- Closes one long side of a driverless cart and keeps feet and hands away from its tyres.
- Datum: the cart's mid-length, and the floor.
- End covers begin 840.5 either side of the datum. The cover runs from 60 to 680 above the floor.
- Wheels: 360 across, axles at −630 and +615, 180 up. Their bolts, on a 220 circle with 24 mm washers, must be reachable with the cover in place.
- A door fills −374 to −6, up to 336. Beside it a laser scanner looks out, reaching +157 and 331 up.
- The inside must stay at least 580 from the cart's centre line, as a steered tyre swings to 576 with its axle tilted. The outside may reach 600.
- Knocks from people and trolleys; indoors.
- Our press brake is shorter than this side.
- 80 a year.

The panel is one flat sheet, 1,680 × 620 × 2.5, in DC01. It has no bends, because the brake can't fold its long edge. Whatever holds it is welded on behind.

Each wheel gets an arch of radius 147 about its axle, open to the bottom edge. The washers reach a radius of 122, so 25 is left round them for the tool. The tyre's radius is 180, so most of its tread stays behind sheet. The price is that the panel must come off to change a wheel.

The arches alone wouldn't keep feet or hands out. Below the axle each is open 294 wide, down to an edge 60 above the floor, so a shoe could get under the tyre. Higher up a hand could reach in, and a steered tyre at full lock turns its tread into the opening. So the panel has four holes round each arch for a guard plate over the whole of it, 344 × 317 × 4, from 35 to 352 above the floor. The holes lie 160 either side of the axle, 80 and 340 above the floor. Each is 6.4 across and takes a self-clinching M5 nut, pressed in from behind, with its thread plugged while the panel is coated. The plate goes on the outside: with the panel's face at 590 it reaches 594, which leaves 6 for screw heads. Flanged button heads take 2.75 of that, and screws 10 long end at 584, which is 4 outside the tyre's limit of 580. Unscrew it and all the wheel bolts are in reach, with the panel still in place.

The guard plates are pieces of their own, asked of the shell's designer: two for each side, in steel, with four 5.5 holes to match the panel's. The cart mustn't run without them.

One opening, from −376 to +163 and up to 340 above the floor, serves both door and scanner. It leaves 2 beside the door and 4 above it. The ends stop 0.5 short of the end covers.

Laser cutting makes the whole outline in one pass, and the sheet is powder coated after welding. The cut edges still need a deburring step.

CAD program (CadQuery, mm):

```python
"""Side panel. Flat on XY: x from the cart's mid-length, y up from the floor, z = 0 at the middle of the sheet."""

import cadquery as cq

WHEEL_R = 180
DRIVE_X = -630
STEER_X = 615
SHEET = 2.5
HALF_L = 840
SHELL_LOW, SHELL_TOP = 60, 680
SHELL_MID, SHELL_HALF = (SHELL_LOW + SHELL_TOP) / 2, (SHELL_TOP - SHELL_LOW) / 2
ARCH_R = 147
OPENING_X, OPENING_TOP = (-376, 163), 340
GUARD_X, GUARD_Y = 160, (80, 340)  # the guard plate's screws: either side of the axle, and above the floor
GUARD_HOLE = 6.4  # for a self-clinching nut M5


def span(ends):
    return ends[1] - ends[0]


def middle(ends):
    return (ends[0] + ends[1]) / 2


def along(xs):
    return [(x, 0) for x in xs]


sheet = cq.Workplane("XY").box(2 * HALF_L, 2 * SHELL_HALF, SHEET).translate((0, SHELL_MID, 0))

arches = (
    cq.Workplane("XY")
    .pushPoints(along((DRIVE_X, STEER_X)))
    .slot2D(2 * WHEEL_R + 2 * ARCH_R, 2 * ARCH_R, 90)
    .extrude(SHEET, both=True)
)

opening = (
    cq.Workplane("XY")
    .box(span(OPENING_X), 2 * OPENING_TOP, 2 * SHEET)
    .edges("|Z")
    .fillet(2)
    .translate((middle(OPENING_X), 0, 0))
)

guard_holes = (
    cq.Workplane("XY")
    .pushPoints([(axle + side * GUARD_X, y) for axle in (DRIVE_X, STEER_X) for side in (-1, 1) for y in GUARD_Y])
    .circle(GUARD_HOLE / 2)
    .extrude(SHEET, both=True)
)

result = sheet.cut(arches).cut(opening).cut(guard_holes)
```
